In a drone's camera gimbal this link hangs from the yaw motor and holds the roll motor behind the camera; 150 are needed a year, for outdoor use. Taking zero where the yaw axis meets the roll axis's level, with y rearward, the yaw rotor's face is at z 67 with a 10 mm pilot 2 long and three M2.5 threads on an 18 mm circle; the roll motor, 37 mm across, stands against y 54.5 with four M2.5 threads on a 29 mm circle and two 2 mm dowels 31 apart. The camera and its yoke swing within 57 mm of the roll axis, and within 47 mm of it behind y 20, the fuselage floor is at z 64 with a 42 mm hole round the yaw axis, a wall stands 71 behind it, three leads up to 1.9 mm thick pass through a grommet with a 9 mm flange from the yaw shaft to the roll motor's back, where an encoder board 21.4 mm across lies under a 37 mm cap, and the load is 0.36 kg, centred no further forward than y -16.

The room fixes an L: a plate over the camera and a wall behind it. I saw it from extruded 6061-T6 angle and mill it, which wastes less than a block.

The plate lies from z 58 to 62, about 1 mm above the camera's sweep and 2 mm under the fuselage. A 28 mm boss rises through the fuselage's hole to the yaw rotor.

The wall is 4 mm thick. Two openings leave 7 mm posts at the sides and an 18 mm strut in the middle. An opening in the plate leaves only two 7 mm rails just ahead of the wall. There 3.6 N x 67 mm on 37 mm³ is about 6.5 MPa, so the size is set by stiffness and screw room.

The leads come down a 7 mm hole, then lie in grooves 7 wide and 2.4 deep under the plate and behind the strut. The plate's groove runs on to y 27, so that it breaks into the opening, which starts at y 23, at its full width. If it ended at y 21, the 2 mm bar left there would push the 1.9 mm leads out of the groove, down to z 56.1. The yoke would still pass 9 mm below them, but the bar's edges could chafe them in flight. Dowel holes line up the roll motor.

The model, in OpenSCAD:

```openscad
// Yaw arm. About the yaw axis, with z = 0 on the roll axis.

$fn = 96;
eps = 0.01;

CLEAR = 2.9;  // clearance holes
GIMBAL_GROMMET = [6.4, 9, 3];
YAW_Y = -234;
HEAD_Y = -250;
HEAD_Z = 66;
DRIVE_D = 37;
DRIVE_H = 17.5;
DRIVE_SCREW_R = 14.5;
DRIVE_BORE = 22;
BELL_SCREW_R = 9;
DRIVE_PILOT = [10, 2];
DRIVE_DOWEL_R = 15.5;
DRIVE_DOWEL_HOLE = 2.05;
YOKE_T = 4;
YOKE_BAR = [50, 3];
CABLE_GROOVE = [4.5, 2.4];
YAW_GROOVE_W = 7;
YAW_BOSS_D = 28;
YOKE_CABLE_D = 7;
YAW_PLATE_Z = [124, 128];
YAW_ROTOR_Z = 133;
YAW_NOSE_R = 15;
YAW_ARM_HALF = 33;
YAW_POST = 7;
YAW_STRUT_HALF = 9;
ROLL_ROTOR_Y = HEAD_Y + YOKE_BAR[0] + YOKE_BAR[1];
ROLL_BASE_Y = ROLL_ROTOR_Y + DRIVE_H;

function polar(r, angle) = r * [cos(angle), sin(angle)];

function circle_of(count, r, start = 0) =
    [for (k = [0 : count - 1]) polar(r, start + k * 360 / count)];

function radius(p) = len(p) > 2 ? p[2] : 0;
function xy(p) = [p[0], p[1]];
function unit(v) = v / norm(v);

// The corners of one half of an outline, and their mirror image.
function both_sides(points) = concat(
    points,
    [for (i = [len(points) - 1 : -1 : 0]) [-points[i][0], points[i][1], radius(points[i])]]
);

// The points of a corner at p, between a and b, rounded to r.
function corner(a, p, b, r) =
    r == 0 ? [p] :
    let (
        u = unit(a - p),
        w = unit(b - p),
        half = acos(u * w) / 2,
        centre = p + unit(u + w) * r / sin(half),
        first = p + u * r / tan(half) - centre,
        start = atan2(first[1], first[0]),
        turn = (180 - 2 * half) * (cross(w, u) > 0 ? 1 : -1),
        steps = ceil($fn * abs(turn) / 360)
    )
    [for (k = [0 : steps]) centre + polar(r, start + turn * k / steps)];

// A polygon through corners [x, y], or [x, y, radius] where the corner is rounded.
module outline(points) {
    n = len(points);
    polygon([
        for (i = [0 : n - 1])
            each corner(xy(points[(i + n - 1) % n]), xy(points[i]),
                        xy(points[(i + 1) % n]), radius(points[i]))
    ]);
}

// An upright slot, by its overall length.
module slot(length, width, at = [0, 0]) {
    translate(at)
        hull()
            for (j = [-1, 1])
                translate([0, j * (length - width) / 2])
                    circle(d = width);
}

// Extrudes a sketch between two places along an axis; it is drawn in (x, y) or (x, z).
module prism(start, end, axis = "z") {
    if (axis == "y")
        translate([0, end, 0])
            rotate([90, 0, 0])
                linear_extrude(end - start) children();
    else
        translate([0, 0, start])
            linear_extrude(end - start) children();
}

module rods(d, start, end, spots = [[0, 0]], axis = "z") {
    prism(start, end, axis)
        for (spot = spots)
            translate(spot) circle(d = d);
}

DRIVE_SCREWS = circle_of(4, DRIVE_SCREW_R, 45);
BELL_SCREWS = circle_of(3, BELL_SCREW_R, 270);
DRIVE_DOWELS = circle_of(2, DRIVE_DOWEL_R);

y0 = ROLL_BASE_Y - YAW_Y;
z0 = YAW_PLATE_Z[0] - HEAD_Z;
z1 = YAW_PLATE_Z[1] - HEAD_Z;
r = DRIVE_D / 2;
y1 = y0 + YOKE_T;
rotor = YAW_ROTOR_Z - HEAD_Z;
inner = YAW_ARM_HALF - YAW_POST;

difference() {
    union() {
        prism(z0, z1)
            outline(both_sides([
                [YAW_NOSE_R, -YAW_NOSE_R, YAW_NOSE_R],
                [YAW_NOSE_R, 22, 10],
                [YAW_ARM_HALF, y0 - 10, 8],
                [YAW_ARM_HALF, y1]
            ]));
        rods(YAW_BOSS_D, z0, rotor);
        prism(y0, y1, "y")
            outline(both_sides([
                [r, -r, r],
                [r, 3, 6],
                [YAW_ARM_HALF, 14, 6],
                [YAW_ARM_HALF, z1]
            ]));
    }

    for (side = [-1, 1])
        prism(y0 - eps, y1 + eps, "y")
            outline([
                [side * inner, 17, 3.2],
                [side * inner, z0 - 5, 3.2],
                [side * YAW_STRUT_HALF, z0 - 5, 3.2],
                [side * YAW_STRUT_HALF, 21, 3.2]
            ]);
    prism(z0 - eps, z1 + eps)
        outline(both_sides([
            [9, 23, 4.2],
            [inner, y0 - 9, 3.2],
            [inner, y0 - 3, 3.2]
        ]));

    rods(DRIVE_BORE, y0 - eps, y1 + eps, axis = "y");
    rods(CLEAR, y0 - eps, y1 + eps, DRIVE_SCREWS, "y");
    rods(DRIVE_DOWEL_HOLE, y0 - eps, y1 + eps, DRIVE_DOWELS, "y");

    translate([-YAW_GROOVE_W / 2, y1 - CABLE_GROOVE[1], 0])
        cube([YAW_GROOVE_W, CABLE_GROOVE[1] + eps, z0 - 8]);
    prism(y0 - eps, y1 + eps, "y")
        slot(14, YAW_GROOVE_W, [0, z0 - 7]);
    prism(z0 - eps, z0 + CABLE_GROOVE[1])
        slot(28, YAW_GROOVE_W, [0, 13]);  // it breaks into the plate's opening at its full width

    rods(GIMBAL_GROMMET[1] + 1, z0 - eps, z0 + CABLE_GROOVE[1]);
    rods(YOKE_CABLE_D, z0 - eps, rotor + eps);
    rods(DRIVE_PILOT[0], rotor - DRIVE_PILOT[1] - 0.4, rotor + eps);
    rods(CLEAR, z0 - eps, rotor + eps, BELL_SCREWS);
    rods(5, z0 - eps, rotor - 3, BELL_SCREWS);
}
```
